- Carries the two front castors of a 95 kg delivery robot above its base plate, and a small camera stand.
- Datum: floor under the robot's axis; x sideways, y rearward, z up.
- Castors: swivel axes at (±95, −178). Their 60 mm square top plates end at z = 82.5, with four M5 clearance holes on a 46 mm square. The wheel touches the floor 20 mm from the swivel axis, in any direction.
- Base plate: top at z = 42, outer radius 254. It can be tapped wherever it is solid. It has a 112 mm hole round each swivel axis, and a hatch whose front edge is at y = −75.
- Camera stand: sits on top, with two M4 screws at (±12, −198).
- Load: 750 N upward at one wheel when it strikes a sill.
- 4,000 a year, indoors on wet-mopped floors.

Castor plates at z = 82.5 over a plate at z = 42 call for a raised table. One laser-cut, folded sheet of 5 mm S235 makes it without welding, and powder coat keeps off mop water.

It stands on three legs: two 42 mm wide behind the castors, and one 72 mm wide between them in front. Without the front leg, a wheel turned forward would hang 82 mm from a rear leg. That gives 750 × 82 / (42 × 5² / 6) = 350 MPa, far over the steel's 235.

- The top reaches 32 mm from each swivel axis, so the castor plates seat fully. Their M5 holes are tapped straight into the sheet.
- The feet turn outward, away from the castor holes, and lie flat on the base plate with six M5 screws. The rear ones end at y = −85, clear of the hatch.
- Foot holes are drilled after folding, because bends would shift them.

The part in CadQuery (millimetres):

```python
"""Front bridge. Spans the front casters on three legs, so that the body stands on all four casters and cannot nod when it brakes."""

import math
import cadquery as cq

WALL = 3
SKIRT_Z = 33
PLATE_Z = SKIRT_Z + WALL
PLATE_T = 6
PLATE_TOP = PLATE_Z + PLATE_T
WHEEL_D = 165
AXLE_Z = WHEEL_D / 2
CASTER_X = 95
CASTER_Y = 178
CASTER_PLATE = (60, 2.5)
CASTER_HOLES = 46
BRIDGE_T = 5
BRIDGE_LEG_X = (58, 100)
BRIDGE_FOOT = 23
BRIDGE_SCREW = 14
FRONT_LEG_Y, NOSE_LEG_Y, NOSE_LEG_W = -123, -213, 72
BRIDGE_SCREW_EDGE = 10
BRIDGE_HOLE_D = 5.5
MAST_SCREW = (12, -198)


def both_sides(half):
    """The whole of an outline that is symmetric about its second axis."""
    return [*half, *((-x, y) for x, y in reversed(half))]


def hole_pattern(pitch, at):
    return [(at[0] + a * pitch[0] / 2, at[1] + b * pitch[1] / 2) for a in (1, -1) for b in (1, -1)]


def mirrored(*places):
    return [(s * x, y) for x, y in places for s in (1, -1)]


def front_bridge_screws():
    inner, outer = BRIDGE_LEG_X
    y = FRONT_LEG_Y + 3 * BRIDGE_T + BRIDGE_SCREW
    return mirrored(
        (inner + BRIDGE_SCREW_EDGE, y),
        (outer - BRIDGE_SCREW_EDGE, y),
        (NOSE_LEG_W / 2 - BRIDGE_SCREW_EDGE, NOSE_LEG_Y - 2 * BRIDGE_T - BRIDGE_SCREW),
    )


def bridge_leg(width):
    """Folded down from an edge of a bridge, and out again on the base plate."""
    t = BRIDGE_T
    knee, heel = AXLE_Z - t, PLATE_TOP + 2 * t  # heights of the bend axes
    end = 3 * t + BRIDGE_FOOT
    c = t * math.sqrt(0.5)
    return (
        cq.Workplane("YZ")
        .moveTo(0, AXLE_Z)
        .lineTo(0, AXLE_Z + t)
        .threePointArc((2 * c, knee + 2 * c), (2 * t, knee))
        .lineTo(2 * t, heel)
        .threePointArc((3 * t - c, heel - c), (3 * t, heel - t))
        .lineTo(end, PLATE_TOP + t)
        .lineTo(end, PLATE_TOP)
        .lineTo(3 * t, PLATE_TOP)
        .threePointArc((3 * t - 2 * c, heel - 2 * c), (t, heel))
        .lineTo(t, knee)
        .threePointArc((c, knee + c), (0, AXLE_Z))
        .close()
        .extrude(width / 2, both=True)
        .faces(">Y").edges("|Z").fillet(6)
    )


t, (inner, outer), root, pad = BRIDGE_T, BRIDGE_LEG_X, FRONT_LEG_Y, CASTER_PLATE[0] / 2 + 2
nose, x, front, rear = NOSE_LEG_Y + t, NOSE_LEG_W / 2, -CASTER_Y - pad, -CASTER_Y + pad

# corners (x, y, radius) of one half of the plate
half = [(x, nose, 0), (x, nose + 7, 3), (x + 10, nose + 7, 4), (x + 22, front, 8), (CASTER_X + pad, front, 8), (CASTER_X + pad, rear, 8),
        (outer, root - t, 4), (outer, root, 0), (inner, root, 0), (inner, rear + 6, 8)]

plate = (
    cq.Workplane("XY", origin=(0, 0, AXLE_Z))
    .polyline(both_sides([(u, v) for u, v, r in half]))
    .close()
    .extrude(t)
)
for radius in (3, 4, 8):
    corners = [(u, v) for u, v, r in half if r == radius]
    plate = (
        plate.edges("|Z")
        .filter(lambda e: any(math.hypot(abs(e.Center().x) - u, e.Center().y - v) < 0.01 for u, v in corners))
        .fillet(radius)
    )

side_leg = bridge_leg(outer - inner)
nose_leg = bridge_leg(NOSE_LEG_W).rotate((0, 0, 0), (0, 0, 1), 180)
bridge = (
    plate
    .union(side_leg.translate(((inner + outer) / 2, root, 0)))
    .union(side_leg.translate((-(inner + outer) / 2, root, 0)))
    .union(nose_leg.translate((0, nose, 0)))
)

caster_screws = [p for at in mirrored((CASTER_X, -CASTER_Y)) for p in hole_pattern((CASTER_HOLES, CASTER_HOLES), at)]
for d, places in ((5, caster_screws), (4, mirrored(MAST_SCREW)), (BRIDGE_HOLE_D, front_bridge_screws())):
    bridge = bridge.faces(">Z").workplane(origin=(0, 0, 0)).pushPoints(places).hole(d)

result = bridge
```
